The flight pack of our drone is strapped up against the underside of the body, and it must not slide in hard turns or rub on metal. Please design the layer between them; one per aircraft, 150 a year.

Datum: body centre; x right, y aft. The pack is 38 wide and lies from y = -15 to 63. Above it are a metal plate, which ends near y = 35, and a plastic keel, 19.2 wide, from y = 41 to 57, both at the same level. Straps 15 wide pull at y = 0 and y = 49.

Eight screw heads in the plate, 6.7 across, must stay reachable for repairs. The nearest are at (±13.67, 32.84) and (±21.13, 23.96). The plate also has openings, 14.4 x 9.2, at y = -17, y = 0 and y = 17, to be left open. The layer stays on the aircraft when packs are changed.

Grip and a soft bed both point to rubber. I use self-adhesive EPDM sheet, 1.5 mm thick, which stays on the body when the pack comes off. It is laser cut with its backing paper down, so no tool is needed.

The pad runs from y = -12 to 56.5, so it lies under the full width of both straps, where the pack is pressed hardest. At the front it is 30 mm wide. From y = 18 it narrows, reaching 19.2 mm at y = 24. That passes between the screw heads at y = 32.84, whose inner edges are 20.6 mm apart, and matches the keel behind.

Two windows repeat the plate's openings at y = 0 and y = 17. The front opening ends at y = -12.4, and a pad from y = -13 would cover 0.6 mm of it. So the front edge lies at y = -12, 0.4 mm clear of the opening and still well ahead of the front strap, which begins at y = -7.5. All outer corners have a 3 mm radius, because sharp corners of a stuck pad are the first to peel.

The model, in build123d:

```python
"""Battery pad. Self-adhesive rubber under the battery plate and the plug holder's keel. It leaves the core screws and the windows free."""

from build123d import *

WINDOW_W, WINDOW_FLAT, WINDOW_L, WINDOW_R, WINDOW_PITCH = 14.4, 5.6, 9.2, 1, 17
HOLDER_HALF = 9.6
STRAP_W = 15
STRAP_Y = (0, 49)
RUBBER_T, RUBBER_HALF, RUBBER_FRONT, RUBBER_WAIST = 1.5, 15, -12, 24  # the front edge clears the plate's front window


def outline(points):
    """A polygon through (x, y) or (x, y, corner radius)."""
    corners = [p[:2] for p in points]
    if sum(a[0] * b[1] - a[1] * b[0] for a, b in zip(corners, corners[1:] + corners[:1])) < 0:
        corners.reverse()
    with BuildSketch(mode=Mode.PRIVATE) as shape:
        Polygon(*corners, align=None)
        for x, y, radius in (p for p in points if len(p) == 3):
            fillet(shape.vertices().sort_by_distance((x, y, 0))[0], radius)
    return shape.sketch


def both_sides(half):
    return half + [(-x, *rest) for x, *rest in reversed(half) if x]


def window_sketch():
    return outline(both_sides([(WINDOW_FLAT / 2, -WINDOW_L / 2, WINDOW_R), (WINDOW_W / 2, 0, WINDOW_R), (WINDOW_FLAT / 2, WINDOW_L / 2, WINDOW_R)]))


tail = STRAP_Y[1] + STRAP_W / 2
blank = outline(both_sides([(RUBBER_HALF, RUBBER_FRONT, 3), (RUBBER_HALF, RUBBER_WAIST - 6, 3), (HOLDER_HALF, RUBBER_WAIST, 3), (HOLDER_HALF, tail, 3)]))
window = window_sketch()
with BuildPart() as pad:
    with BuildSketch():
        add(blank)
        with Locations((0, 0), (0, WINDOW_PITCH)):
            add(window, mode=Mode.SUBTRACT)
    extrude(amount=RUBBER_T)

result = pad.part
```
